This is the underside of a toy's solar module. Datum: the panel's middle on the joint with the frame above; u forward, y across, w up, in mm.

- Frame: outline 52.4 x 34 with rounded ends, from u −28.2 to 24.2. Pins 1.55 diameter at the root, 2 long, at (19, ±7) and (−23.3, ±11.3). Hooks at (−5, ±14.9), barbs outward, 4.2 down.
- Panel: 33.8 x 27 x 1.2, top at w 0, on two foam pads 12 x 7.5 x 1 centred at (−2, ±7.6).
- Two terminal springs, 4 diameter, 7 long, run back from u −17.4 at y ±6.7, w −1.2. They need 8 of length. Wires reach them from below at u −20.1.
- An arm 4.4 wide grips a 2.8 bar at u −2.9, w −4.2, turns 156 degrees and pushes with 22 N. Its hook needs 2.85 radius.
- Outdoor play; 200,000 a year.

The arm's bar decides the layout. It lies across a channel 4.8 mm wide, which takes the arm and guides it sideways. Bar and tray are one ABS moulding. At 22 N the bar sees 22 × 4.8 / 8 / 2.16 = 6.1 MPa.

A window 10 mm long above the bar lets the core form its upper side and gives the arm's hook room to turn. Keels along the channel reach down to 5.6 mm, level with the bar's underside; the rest of the tray is about 5 mm deep at most, with 1.2 mm walls.

The pads' seat lies 2.2 mm below the joint, which puts the panel's top flush with it. Troughs behind the panel hold the springs with room to open, and slots 2 mm wide admit the wires.

Six-sided sockets, 1.5 mm across flats, grip the frame's round pins and take up scatter at their corners. Ledges catch the hooks, with windows below that form them and let a screwdriver in.

The model, in CadQuery:

```python
"""Tray."""

import math
import cadquery as cq

WALL, RIB, DRAFT, RIB_DRAFT = 1.2, 1.15, 1.0, 0.6
PLAY = 0.2  # clearance of running fits, on the diameter
PIN_D, PIN_L, BOSS_D = 1.5, 2.0, 3.6  # pins that locate two shells on each other
HOOK_W, HOOK_T, HOOK_L, HOOK_BARB, HOOK_GAP = 4.5, 1.0, 4.2, 0.45, 0.1  # hooks that hold them together
BAR_D = 2.8
TILT_U, TILT_W = -2.9, -4.2  # the tilt pin, which is the arm's bar, from the datum
SPRING_D = 4.0
SPRING_L = 7.0
BARE_D = 0.5  # a wire's twisted end, which parts two coils and lengthens the spring by as much
SPRING_SPARE = 0.5  # left in a pocket once the wire is in
SPRING_ROOM = SPRING_L + BARE_D + SPRING_SPARE
MODULE_HALF, NOSE_U, TAIL_U = 17.0, 24.2, -28.2
NOSE_R, NOSE_CORNER, TAIL_R, TAIL_CORNER = 22.0, 11.0, 45.0, 10.5
TAIL_SLOT_U = (-21.1, -19.1)
TAIL_SLOT_Y = 4.1
TRAY_DEPTHS = [(-31, 4.0), (-17, 5.0), (-8, 5.0), (-1.5, 4.9), (5, 3.9), (14, 3.7), (26, 2.7)]  # u, depth
TRAY_EDGE = 2.6
CHANNEL_Y, CHANNEL_ROOF, TILT_WINDOW_L = 2.4, -2.4, 10.0
KEEL = [(-26, -4.0), (-17, -5.6), (1, -5.6), (18, -3.4)]
LONG_SLOTS_U, LONG_SLOTS_Y = (-8.0, 15.5), [(4.8, 6.4), (7.6, 10.5)]
CROSS_SLOT_U, CROSS_SLOT_Y, CROSS_SLOT_HOOK = (-12.0, -10.6), (4.6, 13.8), (11.8, -9.4)
CHANNEL_HOLES = [(-23.5, 5.5, 3.6), (-12.5, 4.2, 4.0), (8.5, 10.0, 3.8)]  # u, length, width
MODULE_PINS = [(u, s * y) for s in (-1, 1) for u, y in ((19.0, 7.0), (-23.3, 11.3))]
MODULE_HOOK_U, MODULE_HOOK_Y = -5.0, 14.9
PANEL_T = 1.2
PANEL_SPRING_U, PANEL_SPRING_Y, PANEL_SPRING_Z = -17.4, 6.7, -1.2
PAD_T = 1.0
MODULE_HOOKS = [cq.Location((MODULE_HOOK_U, s * MODULE_HOOK_Y, 0), (0, 0, 90 - 90 * s)) for s in (-1, 1)]
SIDES = (-1, 1)


def prism(x, y, z, r=0.0, lean=DRAFT):
    """A block over the spans x and y, with corners of radius r, that narrows from z[0] to z[1]."""
    section = cq.Sketch().rect(x[1] - x[0], y[1] - y[0])
    if r:
        section = section.vertices().fillet(r)
    foot = cq.Plane((sum(x) / 2, sum(y) / 2, z[0]), (1, 0, 0), (0, 0, z[1] - z[0]))
    return cq.Workplane(foot).placeSketch(section).extrude(abs(z[1] - z[0]), taper=lean).val()


def post(x, y, d, z, lean=DRAFT):
    """A round post or core pin that narrows from z[0] to z[1]."""
    foot = cq.Plane((x, y, z[0]), (0.6, 0.8, 0), (0, 0, z[1] - z[0]))
    return cq.Workplane(foot).circle(d / 2).extrude(abs(z[1] - z[0]), taper=lean).val()


def both(*solids):
    """The solids and their mirror images."""
    return [*solids, *(s.mirror("XZ") for s in solids)]


def group(*solids):
    """The solids on one workplane, to be cut together."""
    return cq.Workplane().newObject(solids)


def span(half, middle=0.0):
    return middle - half, middle + half


def pin_sockets():
    """Six-sided sockets: their flats grip the round pins, and their corners take up the mouldings' scatter."""
    return (
        cq.Workplane()
        .pushPoints(MODULE_PINS)
        .polygon(6, PIN_D / math.cos(math.radians(30)))
        .extrude(-(PIN_L + PLAY))
        .val()
    )


def catch_ledges(places):
    """The ledges in the tray under which the frame's barbs catch."""
    ledge = prism(span(HOOK_W / 2 + RIB), (HOOK_GAP - 0.05, 4), (-HOOK_L - 4, WALL - HOOK_L), lean=RIB_DRAFT)
    return [ledge.moved(place) for place in places]


def catch_windows(places):
    """The openings under the ledges, through which the mould forms them and a small screwdriver frees the hooks."""
    back, below = -HOOK_T - HOOK_BARB - PLAY, -HOOK_L - 4
    steps = [(HOOK_BARB + PLAY, HOOK_GAP - HOOK_L), (HOOK_GAP + 0.07, WALL - HOOK_L)]
    return [
        prism(span(HOOK_W / 2), (back, front), (below, top)).moved(place)
        for place in places
        for front, top in steps
    ]


def module_outline(inset=0.0):
    half = MODULE_HALF - inset
    nose = NOSE_U - NOSE_R + math.sqrt((NOSE_R - inset) ** 2 - half**2)
    tail = TAIL_U + TAIL_R - math.sqrt((TAIL_R - inset) ** 2 - half**2)
    return (
        cq.Sketch()
        .segment((tail, -half), (nose, -half))
        .arc((nose, -half), (NOSE_U - inset, 0), (nose, half))
        .segment((nose, half), (tail, half))
        .arc((tail, half), (TAIL_U + inset, 0), (tail, -half))
        .assemble()
        .vertices(">X")
        .fillet(NOSE_CORNER - inset)
        .reset()
        .vertices("<X")
        .fillet(TAIL_CORNER - inset)
        .reset()
    )


def tail_slots():
    return both(prism(TAIL_SLOT_U, (TAIL_SLOT_Y, 20), (-6, 1), lean=RIB_DRAFT))


def panel_spring_rooms():
    """Troughs in the tray for the panel's two springs, with room for them to open."""
    return (
        cq.Workplane("YZ", origin=(PANEL_SPRING_U - SPRING_ROOM, 0, 0))
        .pushPoints([(s * PANEL_SPRING_Y, PANEL_SPRING_Z + 1) for s in SIDES])
        .slot2D(2 + SPRING_D + PLAY, SPRING_D + PLAY, 90)
        .extrude(SPRING_ROOM + 1.5)
        .val()
    )


def tray_body(inset=0.0):
    """The tray's outer shape, deeper toward the tail; inset gives the room in it."""
    keel = (
        cq.Workplane("XZ", origin=(0, 20, 0))
        .spline([(u, inset - depth) for u, depth in TRAY_DEPTHS])
        .lineTo(TRAY_DEPTHS[-1][0], 1)
        .lineTo(TRAY_DEPTHS[0][0], 1)
        .close()
        .extrude(40)
    )
    return (
        cq.Workplane()
        .placeSketch(module_outline(inset))
        .extrude(8, taper=2)
        .mirror("XY")
        .intersect(keel)
        .faces("<Z")
        .edges()
        .fillet(TRAY_EDGE - inset)
    )


def tray_windows():
    """All openings of the tray that the mould forms from below."""
    deep = (-7, -PANEL_T)
    hook = prism((CROSS_SLOT_U[0] + 0.4, CROSS_SLOT_HOOK[1]), (CROSS_SLOT_HOOK[0], CROSS_SLOT_Y[1]), deep)
    return [
        *both(*(prism(LONG_SLOTS_U, y, deep, 0.5) for y in LONG_SLOTS_Y), prism(CROSS_SLOT_U, CROSS_SLOT_Y, deep), hook),
        *tail_slots(),
        *catch_windows(MODULE_HOOKS),
        *(prism(span(length / 2, u), span(width / 2), (-7, -1), width / 2 - 0.15) for u, length, width in CHANNEL_HOLES),
    ]


def tray_channel():
    """The groove under the tray in which the arm lies."""
    return prism((TAIL_U - 1, NOSE_U + 1), span(CHANNEL_Y + 0.05), (-7, CHANNEL_ROOF), lean=RIB_DRAFT)


def tilt_window():
    """The opening over the tilt pin, through which the mould forms its top."""
    return prism(span(TILT_WINDOW_L / 2, TILT_U), span(CHANNEL_Y + 0.07), (0, TILT_W), lean=RIB_DRAFT)


pad_seat = -PANEL_T - PAD_T
# what stays standing in the room: the channel, the pads' seat, the slots' walls, bosses
room = (
    tray_body(WALL)
    .cut(group(prism((TAIL_U - 1, NOSE_U + 1), span(CHANNEL_Y + RIB + 0.1), (-7, CHANNEL_ROOF + RIB))))
    .cut(group(prism((LONG_SLOTS_U[0] - RIB, LONG_SLOTS_U[1] + RIB), span(LONG_SLOTS_Y[1][1] + RIB), (-7, pad_seat))))
    .cut(group(*both(prism((TAIL_SLOT_U[0] - RIB, TAIL_SLOT_U[1] + RIB), (CHANNEL_Y, 20), (-7, 1)))))
    .cut(group(*catch_ledges(MODULE_HOOKS), *(post(u, y, BOSS_D + 0.2, (-7, 1)) for u, y in MODULE_PINS)))
)
keel = (
    cq.Workplane("XZ", origin=(0, CHANNEL_Y + RIB, 0))
    .polyline([*KEEL, (KEEL[-1][0], -2), (KEEL[0][0], -2)])
    .close()
    .extrude(2 * (CHANNEL_Y + RIB))
)
tilt_pin = cq.Workplane("XZ", origin=(TILT_U, 0, TILT_W)).cylinder(2 * CHANNEL_Y + RIB, BAR_D / 2)

result = (
    tray_body()
    .union(keel)
    .cut(group(room.val(), panel_spring_rooms(), tray_channel(), tilt_window()))
    .cut(group(*tray_windows(), pin_sockets()))
    .union(tilt_pin)
)
```
